- Insulates the copper wires from the iron in one slot of a 400 V motor's stator.
- Slot, measured from the motor's axis: from 26.8 mm, where it is 3.6 mm wide, to 38.7 mm, where it is 6.8 mm wide, with floor corners of 1.25 mm radius. Tooth tips narrow its mouth to 2 mm.
- The iron is 44 mm long. The coils turn aside 3.5 mm beyond each end of it.
- A separate channel closes the slot's mouth after winding. Its legs reach down inside this part to 29.8 mm from the axis.
- The path along any surface from wire to iron must be at least 3 mm.
- The slot has 61 mm² for 280 wires, so this part should take no more than 10 mm² of it.
- A thermal switch cuts the supply at 130 °C. Varnish and hot oil surround the part.
- 480,000 a year, 24 per motor.

Thin film suits a narrow slot that must hold as much copper as it can. Polyester film stands the 130 °C at which the switch opens. Nearly half a million pieces a year call for a plain outline, cut on a steel-rule die and folded hot to the slot.

The film is 0.25 mm thick. Even the full 400 V across it is only 400/0.25 = 1.6 kV/mm, far below what the film withstands. It takes about 7 mm² of the slot; twice the thickness would take about 14 and break the limit.

The liner is 50 mm long, so it stands out 3 mm at each end of the iron. That gives the surface path asked for and stops 0.5 mm short of the coils' turn.

It is open toward the mouth to let the wires in. Its sides run up to the tooth tips, which overhang them by 0.8 mm and keep the liner in. There the closing channel's legs overlap it by 3 mm.

CAD program (build123d, mm):

```python
"""Slot liner."""

from math import cos, pi, tan
from build123d import *

STACK_L = 44
SLOTS = 24
TOOTH_W = 3.4
SLOT_IN = 26.8
SLOT_OUT = 38.7
SLOT_R = 1.25
LINER_T = 0.25
CUFF = 3


def slot_outline(inset=0, top=0):
    """A stator slot between parallel teeth, on +x; the inset comes off its sides and floor."""
    half = pi / SLOTS
    side = [(x, x * tan(half) - (TOOTH_W / 2 + inset) / cos(half)) for x in (SLOT_IN + top, SLOT_OUT - inset)]
    with BuildSketch() as slot:
        Polygon(*[(x, -y) for x, y in side], *reversed(side), align=None)
        fillet(slot.vertices().group_by(Axis.X)[-1], SLOT_R - inset)
    return slot.sketch


with BuildPart() as liner:
    with BuildSketch():
        add(slot_outline())
        add(slot_outline(LINER_T), mode=Mode.SUBTRACT)
    extrude(amount=STACK_L + 2 * CUFF)

result = liner.part
```
